At the rear of a robot arm's screw actuator, this part closes the square tube and passes the full 2.0 kN thrust to a cross pivot. Taking the pivot's axis as datum, the tube (45 mm outside, 41 inside, but up to 0.7 narrower as extruded) ends 13 mm behind it, and the motor inside begins 16 mm ahead. Two flanged bushes of 14 mm outside diameter enter from the left and right. The motor's 5 mm lead comes back inside the tube and leaves upward through a grommet straight above the pivot; the grommet's inner lip is 19 mm across. A 1.5 mm foam gasket at the tube's end is to be squeezed to 1 mm. The arm works in the rain, and 25 actuators are built a year.

The lead is already in place when the tube is closed, so the plug has to slide past it. I mill a block of 6061 with a channel in its top, 20 mm wide and open to the front; it passes over the lead and clears the grommet's lip. The channel's floor is 9 mm above the axis, 2 mm over the cross bore.

The plug is 40.2 mm square. That is 0.8 mm under the tube's nominal inside, so it enters even the tightest extrusion. It reaches from 14 mm behind the axis to 10 ahead, short of the motor. A 2 mm flange, 45 mm square, covers the tube's end and presses the gasket to 1 mm.

The 14 mm bore is reamed right through, so both bushes are in line. Four M4 screws hold the tube, two above and two below, 15 mm off centre in the solid beside the channel. Each carries about 500 N.

The part in build123d (millimetres):

```python
"""Shoulder tail. Its flange closes the tube. The channel in its top is open to the front, and slides over the motor's lead.

The origin lies on the pivot's axis, which runs along y; x is up, and z points forward along the tube, to the motor.
"""

import math
from collections import namedtuple
from types import SimpleNamespace as Sizes
from build123d import *

SHOULDER_AT = (158, 304)
LOWER_RISE = 5.5
PIN_D = 12
BUSH_D = 14
ROD_PIN_AT = (100, 238)
TRUNNION_UV = (426, -14)
SHOULDER_MOTOR = Sizes(d=36, gear=33, can=57, brake=0, encoder=10, shaft=8, flat=7, out=20, boss=22, boss_h=2.5, pcd=28, m=3, deep=7, lead=5, outlet=11)
SHOULDER = Sizes(name="Shoulder", square=True, outside=45, inside=41, tube=(-14, 335), m=4, motor=SHOULDER_MOTOR, face=120, plate=8, coupling=(18, 130, 19), set_m=4, lock_d=18,
                 bearing=(10, 26, 8), seat_grip=0.02, block=(154, 19), screw_d=14, lead=3, limit_angle=0, screw_end=332, nut=175, nut_d=26, nut_t=8, piston=8, thread=18, thread_l=10,
                 rod_d=20, rod_bore=16, eye_d=22, eye=(16, 11), pin=PIN_D, plug=12, nose=16, closed=374, stroke=131, fit=0.8, piston_play=0.8, bell=37, wiper=(20, 28, 5), drains=(320,))
TAIL_L, TAIL_FLANGE, TAIL_BOLT_Y, TAIL_CHANNEL_W, TAIL_CHANNEL_X = 24, 2, 15, 20, 9
PITCH = {3: 0.5, 4: 0.7, 5: 0.8, 8: 1.25}
LEAD_IN = 0.5
REAM = 0.25
LEFT = (-1, 0, 0)
AFT = (0, -1, 0)


def polar(r, angle):
    return r * math.cos(math.radians(angle)), r * math.sin(math.radians(angle))


def wrapped(circles):
    """The face inside a line drawn tight, anticlockwise, round circles (x, y, r); a negative r is a hollow, 0 a corner."""
    runs = []
    for (x0, y0, r0), (x1, y1, r1) in zip(circles, circles[1:] + circles[:1]):
        span = Vector(x1 - x0, y1 - y0)
        along = span.normalized().rotate(Axis.Z, math.degrees(math.asin((r1 - r0) / -span.length)))
        out = Vector(along.Y, -along.X)
        runs.append((Vector(x0, y0) + out * r0, Vector(x1, y1) + out * r1, along))
    edges = []
    for (start, end, along), (following, _, _) in zip(runs, runs[1:] + runs[:1]):
        edges.append(Edge.make_line(start, end))
        if (following - end).length > 1e-6:
            edges.append(Edge.make_tangent_arc(end, along, following))
    return Face(Wire(edges))


def corner_circles(corners):
    """Corners (x, y) or (x, y, radius) as the circles that round them."""
    circles = []
    for before, corner, after in zip(corners[-1:] + corners[:-1], corners, corners[1:] + corners[:1]):
        at, r = Vector(*corner[:2]), corner[2] if len(corner) > 2 else 0
        a, b = (Vector(*before[:2]) - at).normalized(), (Vector(*after[:2]) - at).normalized()
        centre = at + (a + b).normalized() * (r / math.sin(math.radians(a.get_angle(b)) / 2)) if r else at
        circles.append((centre.X, centre.Y, math.copysign(r, b.cross(a).Z)))
    return circles


def outline(corners):
    """A polygon with rounded corners."""
    area = sum(a[0] * b[1] - b[0] * a[1] for a, b in zip(corners, corners[1:] + corners[:1]))
    return wrapped(corner_circles(corners if area > 0 else corners[::-1]))


def section(profile):
    """The half section (r, z) of a turned piece; a third number chamfers that corner."""
    points = []
    for before, corner, after in zip(profile[-1:] + profile[:-1], profile, profile[1:] + profile[:1]):
        at = Vector(corner[0], 0, corner[1])
        points += [at + (Vector(p[0], 0, p[1]) - at).normalized() * corner[2] for p in (before, after)] if len(corner) > 2 else [at]
    return Face(Wire.make_polygon(points))


Bore = namedtuple("Bore", "kind at along d depth sink", defaults=[0])


def reamed(at, along, d, depth):
    return Bore("reamed", at, along, d, depth, d + 2 * LEAD_IN)


def tapped(at, along, m, depth):
    return Bore("tapped", at, along, m, depth)


def blind(at, along, m, depth):
    """A blind tapped hole; its core is drilled two pitches deeper."""
    return Bore("blind", at, along, m, depth)


def seat(at, along):
    """The place of a screw or tool that enters at a point, going along."""
    return Location(Plane(origin=at, z_dir=-Vector(along)))


def drill(holes):
    """Cuts a list of holes in the piece that is being built."""
    cutters = []
    for hole in holes:
        r = hole.d / 2
        profile = [(0, 0), (hole.sink / 2, 0), (r, r - hole.sink / 2)] if hole.sink else [(0, 0), (r, 0)]
        profile.append((r, -hole.depth))
        if hole.kind in ("blind", "dowel"):
            core, floor = (r - PITCH[hole.d] / 2, hole.depth + 2 * PITCH[hole.d]) if hole.kind == "blind" else (r - REAM / 2, hole.depth + LEAD_IN)
            profile += [(core, -hole.depth), (core, -floor), (0, -floor - 0.6 * core)]
        else:
            profile.append((0, -hole.depth))
        cutters.append(seat(hole.at, hole.along) * Solid.revolve(section(profile), 360, Axis.Z))
    add(cutters, mode=Mode.SUBTRACT)


def radial(a, z, count, r):
    """Mouths and ways of screws that go in through an actuator's tube."""
    return [((*polar(r, angle), z), (*polar(-1, angle), 0)) for angle in (90, 270, 0, 180)[:count]]


def tube_stations(a):
    """Where screws hold the tail, the motor plate, the bearing block and the nose, and how many."""
    return {"tail": (0, 4) if a.square else (a.tube[0] + 6, 2), "plate": (a.face + a.plate / 2, 2), "block": (a.block[0] + a.block[1] / 2, 4), "nose": (a.tube[1] - a.plug / 2, 2)}


def tube_screws(a, station, r):
    z, count = tube_stations(a)[station]
    if station == "tail":  # the shoulder's stand in pairs, beside the motor's lead
        return [((u * r, y, z), (-u, 0, 0)) for u in (1, -1) for y in ((-TAIL_BOLT_Y, TAIL_BOLT_Y) if a.square else (0,))]
    return radial(a, z, count, r)


def plug_r(a):
    return (a.inside - a.fit) / 2


def plug_holes(a, station, bore):
    """Tapped holes for the tube's screws, in a plug whose bore is that wide."""
    wall = plug_r(a) - bore / 2
    return [(blind(at, way, a.m, 7) if wall > 11 else tapped(at, way, a.m, wall + 1)) for at, way in tube_screws(a, station, plug_r(a))]


def tube_outline(a, size, corner):
    with BuildSketch() as shape:
        RectangleRounded(size, size, corner) if a.square else Circle(size / 2)
    return shape.face()


SHOULDER_TAIL_HOLES = [reamed((0, plug_r(SHOULDER), 0), AFT, BUSH_D, 2 * plug_r(SHOULDER))] + plug_holes(SHOULDER, "tail", 0)


def point(frame, *local):
    return (frame * Pos(*local)).position


LOWER = Location(Plane(origin=(0, *SHOULDER_AT), x_dir=(0, *polar(1, 180 - LOWER_RISE)), z_dir=LEFT))
SHOULDER.ends = point(LOWER, *TRUNNION_UV), Vector(0, *ROD_PIN_AT)
SHOULDER_MOTOR.name = "planetary gear motor 36 mm, 24 V 75 W, 235 rpm, 2.1 N m, encoder"

r, side = plug_r(SHOULDER), TAIL_CHANNEL_W / 2
half = [(-r, -r, 2), (r, -r, 2), (r, -side, 0.5), (TAIL_CHANNEL_X, -side, 6)]
with BuildPart() as tail:
    with BuildSketch(Plane.XY.offset(SHOULDER.tube[0])):
        add(outline(half + [(x, -y, corner) for x, y, corner in half[::-1]]))
    extrude(amount=TAIL_L)
    with BuildSketch(Plane.XY.offset(SHOULDER.tube[0])):
        add(tube_outline(SHOULDER, SHOULDER.outside, 3))
    extrude(amount=-TAIL_FLANGE)
    drill(SHOULDER_TAIL_HOLES)

result = tail.part
```
